Two lift bars under a table leaf have to move as one, and this part ties their inner ends together. The bars' facing sides are 354 mm apart, and an M6 screw comes through each, reaching 9 mm past that side. Next to each bar the part also carries a plastic roller, 64.5 mm long with a 12.2 mm bore, which must turn freely and stay at its end. The rollers stop the leaf's travel: up to 90 N may land on one of them, 51 mm from the bar. It works indoors, out of sight, and 1,200 are needed a year.

Since the rollers need round journals, the tie is a round bar, 354 mm long and turned from 14 mm stock. Each end is reduced to 12 mm over 65 mm. The 1 mm step keeps the roller at its end, with 0.5 mm of end play, and the bore has 0.2 mm of clearance.

With 90 N on one roller the journal sees about 3.9 Nm, or 23 MPa on its 170 mm³, so strength does not set the size.

Each end has a blind M6 thread 11 mm deep, drilled 3 mm deeper for the tap, so the screw's 9 mm never bottoms. Nothing is welded to the part, so it can be free-cutting steel 11SMnPb30, which turns and taps fast. Zinc plating protects it without the thickness of paint on the journals.

CAD program (FreeCAD, mm):

```python
"""Bridge."""

import FreeCAD as App
import Part
from FreeCAD import Vector

TUBE = 20
FRAME_W = 520
RAIL_Y = (FRAME_W - TUBE) / 2
SLIDE_T = 19.5  # side space: the slide runs in 19.2 to 19.8, and the powder coat takes 0.16
RIVET_HEAD = 1
SHIM = 1  # under each moving rail: 0 to 2 as fitted, for the width and parallelism of the two weldments
SLIDE_Y = RAIL_Y - TUBE / 2 - RIVET_HEAD
CARRIAGE_W = 2 * (SLIDE_Y - SLIDE_T - SHIM - RIVET_HEAD)
ARM_Y = (CARRIAGE_W - TUBE) / 2
BOSS_OUT = 7
LINK_T = 8
SHOULDER = 10
BUSH_FLANGE, THRUST_T = 1, 0.5  # beside a link on its shoulder screw
END_PLAY = (SHOULDER - LINK_T - BUSH_FLANGE - THRUST_T) / 2
LINK_OFF = END_PLAY + BUSH_FLANGE + LINK_T / 2  # from a boss's face to the middle of its link
PIVOT_Y = ARM_Y - TUBE / 2 - BOSS_OUT
LIFT_T = 3
LIFT_Y = PIVOT_Y - 2 * LINK_OFF
BRIDGE_L = 2 * (LIFT_Y - LIFT_T)
BRIDGE_D = 14
BRIDGE_THREAD = 11
JOURNAL_D = 12
JOURNAL_L = 65
EDGE = 0.3


def blind_thread(depth):
    """The hollow of a blind M6 hole, down from z = 0."""
    core, drilled = 5 / 2, depth + 3
    tip = 0.6 * core
    thread = Part.makeCylinder(6 / 2, depth, Vector(0, 0, -depth))
    drill = Part.makeCylinder(core, drilled - depth, Vector(0, 0, -drilled))
    point = Part.makeCone(0, core, tip, Vector(0, 0, -drilled - tip))
    return thread.multiFuse([drill, point])


hollow = blind_thread(BRIDGE_THREAD)
top = hollow.translated(Vector(0, 0, BRIDGE_L / 2))
bottom = hollow.mirror(Vector(0, 0, 0), Vector(0, 0, 1)).translated(Vector(0, 0, -BRIDGE_L / 2))

journal = Part.makeCylinder(JOURNAL_D / 2, BRIDGE_L, Vector(0, 0, -BRIDGE_L / 2))
rims = [e for e in journal.Edges if isinstance(e.Curve, Part.Circle)]
journal = journal.makeChamfer(EDGE, rims)

body_l = BRIDGE_L - 2 * JOURNAL_L
body = Part.makeCylinder(BRIDGE_D / 2, body_l, Vector(0, 0, -body_l / 2))

bridge = journal.fuse(body).cut(top).cut(bottom).removeSplitter()

result = bridge
Part.show(result)
```
